- Lid of a cleaning robot's hull: keeps water off the electrics and carries the water swivel.
- Datum: top of the hull's rim, on the centre line at the front wall.
- Hull: 380 mm wide, 549 mm long. A foam seal holds the lid's edge 3.6 mm above the rim. It lies 0 to 5 mm in from the sides, and 6 to 13 mm in from the front and rear.
- Frame: a separate ASA ring, 4 mm high, is bonded inside the skirt, flush with its edge. It reaches 14 mm in from the sides and 16 mm in from the front and rear, and presses on the seal.
- Hinges: four M4 screws in the front, 65 and 105 mm to each side, 12.7 mm up.
- Lock plate: two M4 screws in the rear, 10 mm to each side, 12.5 mm up.
- Swivel: an 18 mm post 178 mm back, on a flat backing plate 130 mm wide and 136 mm long inside the lid, with M4 screws at 114 × 120 mm. The hose pulls with 29 N, 56 mm above that plate.
- An aerial stands 22 mm high, 143 mm to the left and 316 mm back.
- Handle posts begin 191.5 mm from the centre line. Top at most 80 mm up.
- Sun, rain, 40 °C. 300 a year.

At 300 a year a lid this large suits vacuum forming over one raised tool. ASA keeps its colour and strength in the sun. The shell is 3.3 mm thick. At front and rear its own edge ends 3.4 mm in and misses the seal by 2.6 mm, so the lid is tight only with the frame bonded in.

Forming wants draft and soft creases, so the skirt leans in by 3° and the main creases have a 6 mm radius. Above the skirt, facets at 33° rise to a crown 58 mm above the rim. The crown is level for 140 mm, just longer than the swivel's backing plate, and falls away in large arcs to front and rear so that water runs off.

The hose's 29 N at 56 mm makes 1.6 N m. Across screws 114 mm apart that is about 7 N each, little for the sheet once the plate spreads it. The post passes an 18.5 mm hole, which is closed with sealant. All holes are drilled after trimming.

CAD program (build123d, mm):

```python
"""Cover. The origin is on the centre line, 282 mm behind the hull's front wall and 1.5 mm above its rim; x points left, y back, z up."""

import math
from functools import cache
from build123d import *

SIDES = (1, -1)  # left, right
FORWARD = (0, -1, 0)
BACK = (0, 1, 0)
CLEAR = {3: 3.4, 4: 4.5, 5: 5.5, 6: 6.6, 8: 9, 10: 11}  # clearance holes, ISO 273
PLATE_X = 190
HULL_FRONT, HULL_REAR = -282, 267
HULL_TOP = 112
COVER_Z, COVER_DRAFT = 113.5, 3
COVER_WALL = 3.3
SKIRT_H, FACET_SLOPE = 20, 33
CROWN_H, CROWN_FLAT = 56.5, (-174, -34)
CROWN_FRONT_R, CROWN_REAR_R = 1100, 1370
NOSE_R, NOSE_TOP_R, TAIL_R = 20, 8, 9  # the corners in plan
CREASE_R = 6
GASKET_GAP = 3.6
COVER_RIM = HULL_TOP + GASKET_GAP - COVER_Z
HINGE_X = 85
HINGE_R = 4.5
HINGE_HOLES, HINGE_HOLE_V = 40, 12
HINGE_Y, HINGE_Z = HULL_FRONT - HINGE_R, COVER_Z - 0.5
HINGE_SCREWS = [s * HINGE_X + k * HINGE_HOLES / 2 for s in SIDES for k in (1, -1)]
TONGUE_HOLES = 20
TONGUE_HOLE_V = 11
SWIVEL_Y = -104
BACKING_HOLES = (114, 120)
COLUMN_D = 18
COLUMN_PLAY = 0.5


def place(point, way, across=None):
    return Plane(origin=point, z_dir=way, x_dir=across).location


def rounded(corners, plane=Plane.XY):
    """A polygon of corners (x, y); a third number rounds that corner."""
    with BuildSketch(plane) as outline:
        with BuildLine():
            Polyline(*[c[:2] for c in corners], close=True)
        make_face()
        for x, y, *r in corners:
            if r:
                fillet(outline.vertices().sort_by_distance((x, y, 0))[0], r[0])
    return outline.sketch


def cover_plan(inset, z, nose_r, tail_r):
    x, front, rear = PLATE_X - inset, HULL_FRONT + inset, HULL_REAR - inset
    return rounded([(-x, front, nose_r), (x, front, nose_r), (x, rear, tail_r), (-x, rear, tail_r)], Plane.XY.offset(z))


@cache
def cover_body(wall=0, below=0):
    """The cover as a solid, wall inside its skin and reaching below z = 0: a skirt, sloping facets all round, and the crown."""
    lean, slope = math.tan(math.radians(COVER_DRAFT)), math.radians(FACET_SLOPE)
    skirt = lambda z: wall + z * lean
    facet = lambda z: SKIRT_H * lean + (z - SKIRT_H) / math.tan(slope) + wall / math.sin(slope)
    shoulder = SKIRT_H - (facet(SKIRT_H) - skirt(SKIRT_H)) / (1 / math.tan(slope) - lean)
    top = CROWN_H + 3 - wall / math.cos(slope)
    with BuildPart() as body:
        loft([cover_plan(skirt(z), z, NOSE_R - wall, TAIL_R - wall) for z in (-below, shoulder)] + [cover_plan(facet(top), top, NOSE_TOP_R, TAIL_R - wall)], ruled=True)
        with BuildSketch(Plane.YZ):
            with BuildLine():
                level = Line((CROWN_FLAT[0], CROWN_H - wall), (CROWN_FLAT[1], CROWN_H - wall))
                front = CenterArc((CROWN_FLAT[0], CROWN_H - CROWN_FRONT_R), CROWN_FRONT_R - wall, 90, 8)
                rear = CenterArc((CROWN_FLAT[1], CROWN_H - CROWN_REAR_R), CROWN_REAR_R - wall, 76, 14)
                Polyline(front @ 1, ((front @ 1).X, -50), ((rear @ 0).X, -50), rear @ 0)
            make_face()
        extrude(amount=2 * PLATE_X, both=True, mode=Mode.INTERSECT)
        crown = [f for f in body.faces() if f.normal_at().Z > 0.95]
        rim = [e for f in crown for e in f.edges() if sum(any(e.is_same(k) for k in g.edges()) for g in crown) == 1]
        fillet(rim + [e for e in body.edges() if all(abs(v.Z - shoulder) < 1e-4 for v in e.vertices())], CREASE_R - wall)
    return body.part


LEAF_PLACE = Pos(0, HINGE_Y, HINGE_Z) * Rot(-COVER_DRAFT, 0, 0)  # the upper leaves lean with the skirt
TONGUE_PLACE = Pos(0, HULL_REAR, COVER_Z) * Rot(COVER_DRAFT, 0, 0)
SKIRT_SCREWS = [LEAF_PLACE * place((x, HINGE_R, HINGE_HOLE_V), FORWARD) for x in HINGE_SCREWS] + [TONGUE_PLACE * place((s * TONGUE_HOLES / 2, 0, TONGUE_HOLE_V), BACK) for s in SIDES]
BACKING_SCREWS = [(a * BACKING_HOLES[0] / 2, b * BACKING_HOLES[1] / 2) for a in SIDES for b in SIDES]

with BuildPart() as cover:
    add(cover_body(0, -COVER_RIM))
    add(cover_body(COVER_WALL, 1), mode=Mode.SUBTRACT)
    with Locations(*[(x, SWIVEL_Y + y, CROWN_H) for x, y in BACKING_SCREWS], *[Pos(0, 0, -COVER_Z) * p for p in SKIRT_SCREWS]):
        Hole(CLEAR[4] / 2, 2 * COVER_WALL)
    with Locations((0, SWIVEL_Y, CROWN_H)):
        Hole((COLUMN_D + COLUMN_PLAY) / 2, 2 * COVER_WALL)  # sealed round the post with sealant

result = cover.part
```
